- Closes the motor body round the rear end of the winding, between housing and rear shield. Datum: axis and front joint face; the rear joint face is at 25 mm.
- In front: a 178 mm spigot, 7 mm long, with an O-ring in it. The steel stack, 170.3 mm across, reaches 15 mm in; behind it the potted winding is 163 mm across. Neither may touch.
- Behind: a 178 H7 bore, 7.5 mm deep, to be centred and sealed.
- Four M8 screws pass through on a 194 mm circle, 58.5° from horizontal in each quadrant. An 8 mm dowel passes at 31.5° and only sets the angle.
- Outside: flush with neighbours 192 mm across, with room on the diagonals for 24 mm washers at 107.5 mm radius.
- IP54, about 130 °C inside. 1,500 a year.

This ring mainly passes position and sealing from one joint to the next, so the accuracy goes into its two ends. I cast it in A356 in a gravity die, front face up, and turn only the joints.

The front has a 178 mm register, 7.5 mm deep, with a lead-in that the O-ring slides down. Behind it the bore is turned to 172 mm, to 16 mm deep, which leaves about 0.85 mm round the stack. The rest stays as cast, tapering to about 165.6 mm at the rear, still more than 1 mm clear of the winding.

The rear spigot is 178 mm across and 7 mm long, with a groove 1.5 mm deep for a 2 mm cord, a squeeze of about 0.5 mm. Lobes of 13 mm radius carry the 9 mm screw holes outside the seal. The dowel hole is 8.5 mm, so the spigots alone centre the joint.

The model, in build123d:

```python
"""Intermediate ring.

Drawn along Z in the motor's place, rear end toward +Z, with Y up and X to the right as seen from the rear.
The front joint face, the brief's datum, is at z = 103 and the rear joint face at z = 128.
"""

import math
from functools import cache
from build123d import *

EDGE = 0.5
PILOT_PLAY = 0.02  # off the diameter of the body's spigots, H7/j6; the housing's are finished with the stator shrunk in
STOCK = 1.5  # on machined faces of castings
DRAFT = 1
CORE_DRAFT = 2
ROOT_FILLET = 1.5
CLEARANCE = {3: 3.4, 4: 4.5, 5: 5.5, 8: 9}  # ISO 273
DIAGONALS = (45, 135, 225, 315)
FRAME, CROWN_R, VALLEY_D = 192, 190, 189
LOBE_CIRCLE, LOBE_R, LOBE_BLEND, LOBE_SPREAD = 194, 13, 4, 13.5  # a lobe on each side of each diagonal
SIDE_LOBES, UPRIGHT_LOBES = ([a + way * LOBE_SPREAD * (-1) ** k for k, a in enumerate(DIAGONALS)] for way in (-1, 1))
HOUSING_FRONT = 43
HOUSING_REAR = 103
RING_REAR = 128
BODY_END = 198
RING_BORE, STACK_ROOM = 168, 1
PILOT_D, PILOT_L, REGISTER_L = 178, 7, 7.5
GROOVE_W = 2.65
GROOVE_DEPTH = 1.5
GROOVE_LAND = 2
SEAL_LEAD, SEAL_LEAD_L = 0.8, 1.7  # the lead-in that an O-ring slides down
TIE = 8
DOWEL_SLIP = 8.5
REAR_DOWEL = (SIDE_LOBES[0], 40)
STATOR_D = 170
STACK_FRONT, STACK_L = 38, 80
STACK_REAR = STACK_FRONT + STACK_L
DOWN = (Align.CENTER, Align.CENTER, Align.MAX)


def polar(radius, angle):
    return radius * math.cos(math.radians(angle)), radius * math.sin(math.radians(angle))


def lean(length, angle):
    return length * math.tan(math.radians(angle))


def section(corners):
    """Half section to revolve about Z, from corners (diameter, z) or (diameter, z, fillet)."""
    with BuildSketch(Plane.XZ) as half:
        with BuildLine():
            Polyline(*[(c[0] / 2, c[1]) for c in corners], close=True)
        make_face()
        for d, z, radius in (c for c in corners if len(c) == 3):
            fillet(half.vertices().sort_by_distance((d / 2, z, 0))[0], radius)
    return half.sketch


def from_rear(circle, angles, station):
    return Locations(*[Pos(*polar(circle / 2, a), station) for a in angles])


def drill(d, depth):
    Cylinder(d / 2, depth, align=DOWN, mode=Mode.SUBTRACT)


def body_outline(station):
    """Crowned sides, eight lobes, of which four take screws here and one the dowel, and corner valleys that clear the washers on the diagonals."""
    with BuildSketch(Plane.XY.offset(station)) as outline:
        Rectangle(2 * FRAME, LOBE_CIRCLE / 2)
        Rectangle(LOBE_CIRCLE / 2, 2 * FRAME)
        for angle in (0, 90, 180, 270):
            with Locations(Rot(0, 0, angle) * Pos(CROWN_R - FRAME / 2, 0)):
                Circle(CROWN_R, mode=Mode.INTERSECT)
        Circle(VALLEY_D / 2)
        with Locations(*[Rot(0, 0, a + 180) * Pos(-LOBE_CIRCLE / 2, 0) for a in SIDE_LOBES + UPRIGHT_LOBES]):
            Circle(LOBE_R)
        fillet([v for v in outline.vertices() if math.hypot(v.X, v.Y) > VALLEY_D / 2 - 0.01 and all(abs(c) > LOBE_R for c in (v.X, v.Y))], LOBE_BLEND)
    return outline.sketch


def pilot(d, root, way):
    """Outline of a spigot with its O-ring groove, from the root to the tip."""
    d, groove = d - PILOT_PLAY, d - 2 * GROOVE_DEPTH
    near, far = root + way * GROOVE_LAND, root + way * (GROOVE_LAND + GROOVE_W)
    return [(d, root), (d, near), (groove, near), (groove, far), (d, far), (d, root + way * (PILOT_L - EDGE)), (d - 2 * EDGE, root + way * PILOT_L)]


def register(d, mouth, way):
    """Outline of the bore that takes a spigot, from the mouth to the floor."""
    return [(d + 2 * SEAL_LEAD, mouth), (d, mouth + way * SEAL_LEAD_L), (d, mouth + way * REGISTER_L)]


def spigot_stock(d, length, root, way):
    """Section of a spigot as cast, blended into a joint face with its stock."""
    face, tip, foot = root + way * STOCK, root + way * (length + STOCK), d + 6 * STOCK
    return section([(0, root), (foot, root), (foot, face), (d + 3 * STOCK, face, ROOT_FILLET), (d + 2 * STOCK, tip), (0, tip)])


OUTSIDE = 2 * FRAME  # a diameter beyond every piece


@cache
def intermediate_ring_casting():
    front, back = HOUSING_REAR - STOCK, RING_REAR + PILOT_L + STOCK
    with BuildPart() as casting:
        extrude(body_outline(front), RING_REAR + STOCK - front, taper=DRAFT)
        revolve(spigot_stock(PILOT_D, PILOT_L, RING_REAR, 1), Axis.Z)
        revolve(section([(0, front), (RING_BORE, front), (RING_BORE - 2 * lean(back - front, CORE_DRAFT), back), (0, back)]), Axis.Z, mode=Mode.SUBTRACT)
    return casting.part


RING_SEAT = [*register(PILOT_D, HOUSING_REAR, 1), (STATOR_D + 2 * STACK_ROOM, HOUSING_REAR + REGISTER_L), (STATOR_D + 2 * STACK_ROOM, STACK_REAR + STACK_ROOM)]

with BuildPart() as ring:
    add(intermediate_ring_casting())
    revolve(section([(0, HOUSING_FRONT), (OUTSIDE, HOUSING_FRONT), (OUTSIDE, HOUSING_REAR), *RING_SEAT, (0, STACK_REAR + STACK_ROOM)]), Axis.Z, mode=Mode.SUBTRACT)
    revolve(section([*pilot(PILOT_D, RING_REAR, 1), (0, RING_REAR + PILOT_L), (0, BODY_END), (OUTSIDE, BODY_END), (OUTSIDE, RING_REAR)]), Axis.Z, mode=Mode.SUBTRACT)
    with from_rear(LOBE_CIRCLE, UPRIGHT_LOBES, RING_REAR):
        drill(CLEARANCE[TIE], RING_REAR - HOUSING_REAR)
    with from_rear(LOBE_CIRCLE, REAR_DOWEL[:1], RING_REAR):
        drill(DOWEL_SLIP, RING_REAR - HOUSING_REAR)

result = ring.part
```
